A fan above a furnace's work chamber draws air up through a hatch in the chamber's sheet roof. A removable piece must hold the fan's inlet cone below the hatch and keep fingers and small work out of the impeller.

Datum: fan inlet axis and the roof's underside.
- Hatch 316 in diameter; impeller 36 above the roof's underside.
- Cone: mouth 290, flange 314 in diameter, welded on top of this piece.
- Four pins, 10 in diameter, hang from the roof on a rectangle of 360 (across) x 280. Washers on split pins hold the piece's underside 12 below the roof.
- Chamber walls at 305 either side.
- Air should pass through at least 60% of the mouth.
- 850 °C; it comes off for every change of impeller.
- 60 a year.

Plate, spacer and guard can be one folded sheet. I use 2 mm stainless 310 for the heat, 606 x 340, with its two long edges folded up 12. These lips bear on the roof and set the height, so no spacers are needed. The short ends stay open, but stop 2 from the chamber walls, which all but close them.

The grille is cut in the same sheet: two rows of 25 slots, 8 wide with 3 mm bars, trimmed to the 290 mouth, with an 8 mm web across the middle. About 69% of the mouth is open. A slot of 8 stops a finger well short of the impeller, which is 46 above the plate's upper face.

Four 11 mm holes slip over the 10 mm pins. Plain holes and split pins suit a part that must come off after months at 850 °C, where threads would seize. Laser and press brake make it without tooling.

The model, in CadQuery:

```python
"""Inlet plate. The origin is on the inlet's axis, on the plate's underside, 12 below the roof's; z points up."""

import cadquery as cq

CLEAR = {4: 4.5, 5: 5.5, 6: 6.6, 10: 11, 12: 13}  # clearance holes by thread
BOX_W, BOX_T = 610, 2
INLET_W, INLET_L, INLET_LIP = BOX_W - 4, 340, 12
INLET_MOUTH_D = 290
INLET_PINS = (360, 280)
INLET_PIN_D = 10
GRILLE_SLOT, GRILLE_BAR, GRILLE_SLOTS = 8, 3, 25  # keeps fingers and charge from the impeller


def channel(width, depth, t):
    """Section of a sheet with two edges folded up, inner radius t."""
    w = width / 2
    return (
        cq.Workplane("YZ")
        .moveTo(-w, depth)
        .vLineTo(2 * t)
        .tangentArcPoint((2 * t, -2 * t))
        .hLineTo(w - 2 * t)
        .tangentArcPoint((2 * t, 2 * t))
        .vLineTo(depth)
        .hLineTo(w - t)
        .vLineTo(2 * t)
        .tangentArcPoint((-t, -t))
        .hLineTo(-w + 2 * t)
        .tangentArcPoint((-t, t))
        .vLineTo(depth)
        .close()
    )


grille = (
    cq.Workplane("XY")
    .rarray(GRILLE_SLOT + GRILLE_BAR, INLET_MOUTH_D / 2 + GRILLE_SLOT, GRILLE_SLOTS, 2)
    .rect(GRILLE_SLOT, INLET_MOUTH_D / 2)
    .extrude(BOX_T)
    .intersect(cq.Workplane("XY").circle(INLET_MOUTH_D / 2).extrude(BOX_T))
)

inlet = (
    channel(INLET_L, INLET_LIP, BOX_T)
    .extrude(INLET_W / 2, both=True)
    .cut(grille)
    .faces("<Z")
    .workplane(origin=(0, 0, 0))
    .rarray(*INLET_PINS, 2, 2)
    .hole(CLEAR[INLET_PIN_D])
)

result = inlet
```
